Four of these nozzles feed water into a window brush, each sending one round stream through the bristles to the glass.

- Seat: a 6.0 mm reamed hole, 13 mm long, through a plastic block. The nozzle goes in from the back and must stop at a set depth.
- Supply: polyurethane tube, 8 mm outside and 5 mm inside, pushed on at the back by hand and not meant to come off. It runs straight for the first 19 mm above the block.
- Flow: 0.5 L/min each, at up to 4 bar. The four share one supply and must run equally, so the nozzle itself has to govern the flow.
- Room: a neighbouring plate's edge is 8 mm from the axis at the back; bristles stand at least 5 mm from it at the front.
- Purified water, outdoors.
- 24,000 a year.

Four nozzles run equally if each one's own orifice takes nearly all the pressure drop. The orifice is 0.7 mm across and 5 mm long, behind a 3.5 mm bore. The velocity head in the bore is (0.7 / 3.5)⁴ = 0.2% of that in the orifice.

The orifice also limits the flow to 0.5 L/min. With 4 bar at the nozzle the water leaves at 28 m/s, and at a discharge coefficient of 0.8 a 1.5 mm orifice would pass 2.4 L/min, nearly five times too much. The common supply would then have to be throttled. At 0.7 mm the orifice passes 2.4 × (0.7 / 1.5)² = 0.52 L/min at 4 bar, so the nozzle governs the flow itself.

It is turned from 303 stainless steel, which stands purified water, and drilled from both ends. The 6.08 mm shank presses into the 6.0 mm hole behind a tapered nose. An 11 mm collar, 3 mm thick, stops it and stays clear of the plate. The tip comes out 1.5 mm beyond the block.

Three barbs, 6.2 mm across, stretch the 5 mm tube by 24%, so it both seals and grips. They taper toward the nozzle's free end and have square backs. The end narrows to 4.6 mm, so the tube starts on easily. The barbs end 18 mm above the block, within the tube's straight length.

CAD program (CadQuery, mm):

```python
"""Jet."""

from math import radians, tan
import cadquery as cq

DRILL_POINT = tan(radians(31))  # height over radius of a 118 degree point
COLLAR_D, COLLAR_H, COLLAR_EDGE = 11, 3, 0.3
JET_D = 6.08
JET_L = 14.5
JET_NOSE = 2
JET_BORE = 3.5
ORIFICE = 0.7  # passes 0.5 L/min at 4 bar
ORIFICE_L = 5
BARBS, BARB_PITCH, BARB_LAND, BARB_CREST, BARB_D, BARB_ROOT, BARB_TIP = 3, 5, 1.5, 0.5, 6.2, 5.2, 4.6
BARB_L = BARBS * BARB_PITCH


def jet_outline():
    """(r, z) from the nozzle's tip to the end of the barbs; the collar's underside is z = 0."""
    points = [((JET_D - JET_NOSE) / 2, -JET_L), (JET_D / 2, JET_NOSE - JET_L), (JET_D / 2, 0), (COLLAR_D / 2, 0),
              (COLLAR_D / 2, COLLAR_H - COLLAR_EDGE), (COLLAR_D / 2 - COLLAR_EDGE, COLLAR_H)]
    for k in range(BARBS):
        z = COLLAR_H + k * BARB_PITCH
        points += [(BARB_ROOT / 2, z), (BARB_ROOT / 2, z + BARB_LAND), (BARB_D / 2, z + BARB_LAND), (BARB_D / 2, z + BARB_LAND + BARB_CREST)]
    return points + [(BARB_TIP / 2, COLLAR_H + BARB_L)]


cone = (JET_BORE - ORIFICE) / 2 * DRILL_POINT
jet = (
    cq.Workplane("XZ")
    .polyline(jet_outline() + [(JET_BORE / 2, COLLAR_H + BARB_L), (JET_BORE / 2, ORIFICE_L - JET_L + cone),
                               (ORIFICE / 2, ORIFICE_L - JET_L), (ORIFICE / 2, -JET_L)])
    .close()
    .revolve(360, (0, 0, 0), (0, 1, 0))
)

result = jet
```
